A gripper's lifting fork hangs on two upright guides; design the plate that joins the fork's cross tube to one of them. Datum: the centre of that tube, an 80 mm square stainless one that runs on through the plate to both sides.

The guide rail stands 165 mm behind the tube's centre. It is 640 mm long, from 70 mm below the centre to 570 mm above. It sits on a welded strip, 30 mm wide, with eleven screws 60 mm apart whose tips stick out 4 mm behind the strip. At the top of the stroke a beam passes 585 mm above the datum.

Cartons load each plate with 740 N, and the presses that hold them down on the fork add 275 N, both up to 365 mm in front of the tube. The fork works beside bare cartons, so no paint. 800 a year.

No paint is allowed and the tube is stainless, so the plate is 304 as well, laser-cut from 10 mm and polished after welding.

The tube passes through an 80.4 mm square window with 12 mm of collar round it. It can be welded all round on both faces, which carries the twist from the cartons better than a butt joint would.

Behind the collar a strip 60 mm wide runs the rail's full 640 mm and ends 15 mm below the beam. The load bends it in its own plane: with the presses' share, 1,015 N x 530 mm = 538 N m, on a section modulus of 6,000 mm³, gives 90 MPa. The plate is thus on edge to the load, where 10 mm is enough. Large radii of 40 mm lead from the collar into the strip.

Eleven 10 mm holes let the screw tips pass. They lie on the strip's middle line, where bending hardly stresses it.

The model, in OpenSCAD:

```openscad
// Fork upright. x points to the rear and y up; the tube's centre, the datum, lies at (1120, -705).

$fn = 96;
eps = 1;

rail_pitch = 60;
long_rail = 640;
rail_hole_d = 10;
lift_rail_y = 1285;
lift_rail_z = -455;
fork_bar = 80;
fork_bar_y = 1120;
fork_bar_z = -705;
upright_t = 10;

fork_back = fork_bar_y + fork_bar / 2;
fork_collar = fork_bar / 2 + 12;

function unit(v) = v / norm(v);

// The points of the arc that rounds corner b, between its neighbours a and c.
function arc(a, b, c, radius) =
    let (
        u = unit(a - b),
        v = unit(c - b),
        half = acos(u * v) / 2,
        centre = b + unit(u + v) * radius / sin(half),
        start = b + u * radius / tan(half) - centre,
        from = atan2(start[1], start[0]),
        turn = (180 - 2 * half) * sign(v[0] * u[1] - v[1] * u[0]),
        steps = ceil(abs(turn) * $fn / 360)
    )
    [for (k = [0:steps]) centre + radius * [cos(from + turn * k / steps), sin(from + turn * k / steps)]];

// A face through corners [x, y, radius].
module outline(corners) {
    n = len(corners);
    xy = [for (c = corners) [c[0], c[1]]];
    polygon([for (i = [0:n - 1])
        each arc(xy[(i + n - 1) % n], xy[i], xy[(i + 1) % n], corners[i][2])]);
}

module rounded_square(size, radius) {
    offset(r = radius) square(size - 2 * radius, center = true);
}

module rail_holes(length) {
    count = floor(length / rail_pitch) + 1;
    for (k = [0:count - 1])
        translate([0, (k - (count - 1) / 2) * rail_pitch]) circle(d = rail_hole_d);
}

module fork_upright() {
    difference() {
        linear_extrude(upright_t)
            outline([
                [fork_bar_y - fork_collar, fork_bar_z - fork_collar, 16],
                [lift_rail_y - 30, lift_rail_z - long_rail / 2, 10],
                [lift_rail_y + 30, lift_rail_z - long_rail / 2, 5],
                [lift_rail_y + 30, lift_rail_z + long_rail / 2, 5],
                [lift_rail_y - 30, lift_rail_z + long_rail / 2, 5],
                [lift_rail_y - 30, fork_bar_z + 90, 40],
                [fork_back, fork_bar_z + fork_collar, 40],
                [fork_bar_y - fork_collar, fork_bar_z + fork_collar, 16]
            ]);
        translate([0, 0, -eps]) linear_extrude(upright_t + 2 * eps) {
            translate([fork_bar_y, fork_bar_z]) rounded_square(fork_bar + 0.4, 6);
            translate([lift_rail_y, lift_rail_z]) rail_holes(long_rail);
        }
    }
}

fork_upright();
```
